- Forms one pivot of a robot's wrist fork, and carries a gear shaft through its middle.
- Datum: the milled face of the wrist base, outward positive. The base has a 42 mm bore, 22 deep, which opens into a wider room, and four M6 threads on a 56 circle.
- The fork's ball bearing, 70 × 90 × 10, lies at +5 to +15. It is already pressed into the fork when this part goes in from outside, and no tool can then support its inner ring. That ring takes up to 6 kN, from a direction that turns.
- The gear shaft is 12 mm across. A gear overhangs its inner end and starts at −26; another starts at +16. At peak the inner shaft bearing takes 3.5 kN and the outer one 2.2 kN.
- Greased. 500 a year.

Pressing this part into the fork's bearing would send the force through the balls. So the flange is turned to 69.97 mm and slides in by hand. A turning load would make a loose ring creep, so retaining compound bonds it: π × 70 × 10 = 2,200 mm² at 6 MPa holds 13 kN, against 6.

The inner shaft bearing sets the bore. A 6001 bears only 2.4 kN at rest; a 6301, 37 × 12, bears 4.2. That leaves a wall of 2.5 mm in a body 41.96 across. The base's bore surrounds it over 8 of the bearing's 12 mm; the last 4 stand free, but the bearing's middle, where the load acts, lies 2 mm inside the bore. The outer end needs only a 6001, 28 × 8. Between them the bore narrows to 25, which gives both bearings a shoulder.

The body reaches 26 mm into the base. The flange is 16 thick, with four M6 screws. It is turned from C45 and drilled in a jig.

CAD program (CadQuery, mm):

```python
"""Wrist journal."""

import cadquery as cq

LEAD_IN = 0.5
CLEARANCE = {3: 3.4, 4: 4.5, 5: 5.5, 6: 6.6, 8: 9, 10: 11, 12: 13.5, 16: 17.5, 20: 22}
TWIST_MITRE = dict(module=2, teeth=18, face=8, bore=12, hub=28, back=34, collar=17)
NOSE_Y = (-60, 52)
SLEEVE_END = 76
BEARING_6301 = (37, 12)  # in the journal, behind its overhung mitre gear
JOURNAL_D = 69.97  # it slides into the 6814 by hand, as no anvil reaches that ring; retaining compound keeps the ring from creeping


def make_wrist_journal():
    """Carries the gear shaft inside, and the fork's bearing outside. The base's milled face lies at z = 60, and outward is +z."""
    journal = (
        cq.Workplane("XY", origin=(0, 0, TWIST_MITRE["back"]))
        .circle(41.96 / 2)
        .extrude(-NOSE_Y[0] - TWIST_MITRE["back"])
        .faces(">Z").workplane()
        .circle(JOURNAL_D / 2)
        .extrude(SLEEVE_END + NOSE_Y[0])
    )

    # a 6301 and a 6001
    journal = (
        journal.faces(">Z").workplane().hole(25)
        .faces(">Z").workplane().hole(28, 8)
        .faces("<Z").workplane().hole(*BEARING_6301)
    )

    # lead-ins: the narrow bore, the journal's rims, then the mouths
    journal = (
        journal.edges(cq.selectors.RadiusNthSelector(0)).chamfer(LEAD_IN)
        .edges(cq.selectors.RadiusNthSelector(-1)).chamfer(LEAD_IN)
        .faces("<Z").edges().chamfer(LEAD_IN)
        .faces(">Z").edges(cq.selectors.RadiusNthSelector(0)).chamfer(LEAD_IN)
    )

    # clearance holes for the journal's M6 screws
    return (
        journal.faces(">Z").workplane(origin=(0, 0, 0))
        .polarArray(56 / 2, 45, 360, 4)
        .hole(CLEARANCE[6])
    )


result = make_wrist_journal()
```
